- A wheel for the middle of a toy's gear train: 3:1 in, 3.4:1 out.
- Datum: the near face of the output gear; distances toward that gear count as plus.
- Driven by a nylon pinion: 10 teeth, module 0.5, shift +0.4, 10 mm away, from −4.5 to −0.2 mm.
- Drives a nylon output gear: 34 teeth, module 0.6, shift −0.4, 13.12 mm away, from 0 to 4 mm.
- The driving pinion's own wheel, 15.7 mm across, ends at −4.5 mm and overlaps this part seen end-on.
- Axle: 2 mm steel pin, knurled to 2.2 mm, turning with the part.
- 278 rpm; 13 mN m at the output pinion in normal use, 32 mN m when the clutch slips.
- Greased and closed in. 50,000 a year.

Both neighbours are nylon, so this wheel is acetal; unlike plastics wear better on each other. One moulding carries both sets of teeth, with teeth and bore in the same mould half to keep them concentric.

The ratios give 30 teeth of module 0.5 and 10 of module 0.6. At slip the small pinion carries 32/3 = 10.7 N. Over 4 mm of face, with a form factor of about 0.3, that is 15 MPa, well within acetal. Its shift of +0.4 nearly removes undercut and leaves 1.4 mm between root and bore.

The large wheel is 3 mm wide and sits from −3.7 to −0.7 mm. It clears the wheel behind by 0.8 mm and the output gear by 0.7 mm. The pinion runs on to 4.5 mm and so covers the output gear when the axles float. A recess 1.3 mm deep leaves a 1.7 mm web and keeps the wheel from sinking.

CAD program (build123d, mm):

```python
"""Third gear. Z points toward the output gear, whose near face, the brief's datum, lies at z = -3."""

import math
from build123d import *

UP = (0, 0, 1)
FINE, COARSE, SHIFT = 0.5, 0.6, 0.4  # modules, profile shift
PINION_TOOTH, WHEEL_TOOTH, DEDENDUM = (1, 0.02), (1.1, 0.16), 1.4  # addendum and thinning, in modules
PINION = 10
WHEEL = 30
PIN_D = 2
THIRD_X = (-6.7, -3.7, 1.5)
WHEEL_CORING = (2.2, 5.4, 1.3)


def step(at, way, length):
    return at[0] + length * math.cos(math.radians(way)), at[1] + length * math.sin(math.radians(way))


def level(z):
    return Plane.XY.offset(z)


def half_section(*corners):
    """An outline (r, z) to be revolved about Z."""
    return Face(Wire.make_polygon([(r, 0, z) for r, z in corners]))


def teeth(module, count, shift, turn=0.0):
    """A spur gear's outline: 20 degree involute, with a tooth turned that far from X."""
    pitch, pressure = module * count / 2, math.radians(20)
    addendum, thinning = PINION_TOOTH if shift > 0 else WHEEL_TOOTH
    base, root, tip = pitch * math.cos(pressure), pitch + module * (shift - DEDENDUM), pitch + module * (shift + addendum)

    def involute(angle):
        return math.tan(angle) - angle

    def at(r, flank, tooth):
        half = (math.pi / 2 + 2 * shift * math.tan(pressure) - thinning) / count + involute(pressure) - involute(math.acos(min(base / r, 1)))
        return step((0, 0), turn + 360 * tooth / count + flank * math.degrees(half), r)

    low, edges = max(base, root), []
    for k in range(count):
        for flank in (-1, 1):
            edges.append(Edge.make_three_point_arc(*(at(r, flank, k) for r in (low, 0.6 * low + 0.4 * tip, tip))))
            if root < low:
                edges.append(Edge.make_line(at(root, flank, k), at(low, flank, k)))
        edges += [Edge.make_line(at(tip, -1, k), at(tip, 1, k)), Edge.make_line(at(root, 1, k), at(root, -1, k + 1))]
    return Face(Wire(edges))


def rims(part, d, z):
    """The round edges of that diameter at that height."""
    return [e for e in part.edges().filter_by(GeomType.CIRCLE) if abs(2 * e.radius - d) < 0.01 and abs(e.arc_center.Z - z) < 0.01]


def coring(face, inner, outer, depth):
    """A ring-shaped recess in a wheel's face."""
    return half_section((inner, face), (outer, face), (outer - 0.2, face + depth), (inner + 0.2, face + depth))


def bore(wheel, d, mouth):
    Hole(d / 2)
    chamfer(rims(wheel, d, mouth), 0.2)


def compound_gear(module, back, face, end):
    with BuildPart() as gear:
        extrude(level(back) * teeth(FINE, WHEEL, -SHIFT), face - back, UP)
        revolve(coring(back, *WHEEL_CORING), mode=Mode.SUBTRACT)
        extrude(level(face) * teeth(module, PINION, SHIFT), end - face, UP)
        bore(gear, PIN_D, end)
    return gear.part


result = compound_gear(COARSE, *THIRD_X)
```
